Between a robot's solid tyre and the magnets of the motor inside it sits this rotating body, which must keep the magnets 0.5 mm from a fixed stator. With z along the axle from the tyre's middle, positive outward, in mm: the tyre, bore 130, is bonded on from z −23 to 23; a magnet ring, 114 outside and 26 long, is bonded in with its outer end at z 14; a 6002 bearing (32 × 9) sits from z 14 to 23, where the axle ends; and a cover with a 113.95 spigot closes the side at z −23 with six M4 screws on a 122 circle. Windings and wires reach z 18.3 between radius 22 and 49, and a fixed wall stands at z 29. It takes 460 N upward, 320 N sideways at the tread and 16 N·m, indoors; 400 a year.

A gap of 0.5 mm leaves little for runout. The seats for magnets, bearing and tyre are therefore turned in one chucking, from a 6061 billet; at 400 a year a casting die would hardly pay, and these seats would need turning anyway.

The wall between magnets and tyre is 8 mm, which leaves 2 mm of metal on either side of the M4 threads. These are 10 mm deep. A lip 134 mm across stops the tyre at z 23.

The floor lies at z 14, where the magnet ring and the bearing begin. The windings reach further, so a ring-shaped well is turned to z 20, 1.7 mm beyond them; at least 5 mm of web remains outside it. The face is closed over the axle's end, which keeps dust out and saves a seal there. It ends at z 26, 3 mm from the fixed wall. Five grooved spokes stand between pockets 1 mm deep. Powder coating is masked from the seats.

The model, in CadQuery:

```python
"""Hub."""

import math
import cadquery as cq

TYRE_HALF = 23
TYRE_SEAT = 130
HUB_D, HUB_FACE = 134, 26
SPOKES, SPOKE_ANGLE, SPOKE_WIDTH, SPOKE_GROOVE, POCKET_IN, POCKET_OUT, POCKET_CORNER, POCKET_DEPTH = 5, -83, 16, 8, 26, 61, 5, 1
ROTOR_D = 114
HUB_FLOOR, HUB_WELL, WELL_IN, WELL_OUT, RELIEF_D, RELIEF_Z = 14, 20, 20, 53, 26, 24
OUTER_BEARING = (15, 32, 9, 20.4)
COVER_SCREWS = [(61 * math.cos(math.radians(a)), 61 * math.sin(math.radians(a))) for a in range(0, 360, 60)]
COVER_THREAD, COVER_DRILL = 10, 13
PRESS = 0.02


def level(z):
    """The plane at height z; its sketches are (x, y), and it faces up."""
    return cq.Workplane("XY", origin=(0, 0, z))


def rounds(plane, spots, d, depth):
    """Round bosses at spots, from the plane along its normal."""
    return plane.pushPoints(spots).circle(d / 2).extrude(depth)


def turned(outline):
    """Revolves an outline of (diameter, z) about the z axis."""
    return cq.Workplane("XZ").polyline([(d / 2, z) for d, z in outline]).close().revolve(360, (0, 0, 0), (0, 1, 0))


def tapped(body, z, spots, size, thread, drill):
    """Blind tapped holes up from height z: the thread at its major diameter, then the tap drill."""
    body = body.cut(rounds(level(z), spots, size, thread))
    return body.cut(rounds(level(z), spots, {3: 2.5, 4: 3.3, 6: 5}[size], drill))


def spoke_pocket():
    """The shallow pocket between two spokes of the hub's face, lying about the x axis."""
    half = math.pi / SPOKES

    def corner(r, side):
        a = side * (half - math.asin(SPOKE_WIDTH / 2 / r))
        return r * math.cos(a), r * math.sin(a)

    return (
        level(HUB_FACE - POCKET_DEPTH)
        .moveTo(*corner(POCKET_IN, -1))
        .lineTo(*corner(POCKET_OUT, -1))
        .threePointArc((POCKET_OUT, 0), corner(POCKET_OUT, 1))
        .lineTo(*corner(POCKET_IN, 1))
        .threePointArc((POCKET_IN, 0), corner(POCKET_IN, -1))
        .close()
        .extrude(POCKET_DEPTH)
        .edges("|Z")
        .fillet(POCKET_CORNER)
    )


seat, bearing_floor = OUTER_BEARING[1] - PRESS, HUB_FLOOR + OUTER_BEARING[2]
pocket = spoke_pocket()
hub = turned([(0, HUB_FACE), (HUB_D - 2, HUB_FACE), (HUB_D, HUB_FACE - 1), (HUB_D, TYRE_HALF), (TYRE_SEAT, TYRE_HALF), (TYRE_SEAT, 0.5 - TYRE_HALF), (TYRE_SEAT - 1, -TYRE_HALF),
              (ROTOR_D + 1, -TYRE_HALF), (ROTOR_D, 0.5 - TYRE_HALF), (ROTOR_D, HUB_FLOOR), (seat + 1, HUB_FLOOR), (seat, HUB_FLOOR + 0.5), (seat, bearing_floor),
              (RELIEF_D, bearing_floor), (RELIEF_D, RELIEF_Z), (0, RELIEF_Z)])
hub = hub.cut(turned([(2 * WELL_IN, HUB_FLOOR), (2 * WELL_OUT, HUB_FLOOR), (2 * WELL_OUT, HUB_WELL), (2 * WELL_IN, HUB_WELL)]))
hub = tapped(hub, -TYRE_HALF, COVER_SCREWS, 4, COVER_THREAD, COVER_DRILL)
for i in range(SPOKES):
    hub = hub.cut(pocket.rotate((0, 0, 0), (0, 0, 1), SPOKE_ANGLE + (2 * i + 1) * 180 / SPOKES))
grooves = (
    level(HUB_FACE)
    .polarArray((POCKET_IN + POCKET_OUT) / 2, SPOKE_ANGLE, 360, SPOKES)
    .slot2D(POCKET_OUT - POCKET_IN, SPOKE_GROOVE)
    .extrude(-POCKET_DEPTH)
)
hub = hub.cut(grooves)

result = hub
```
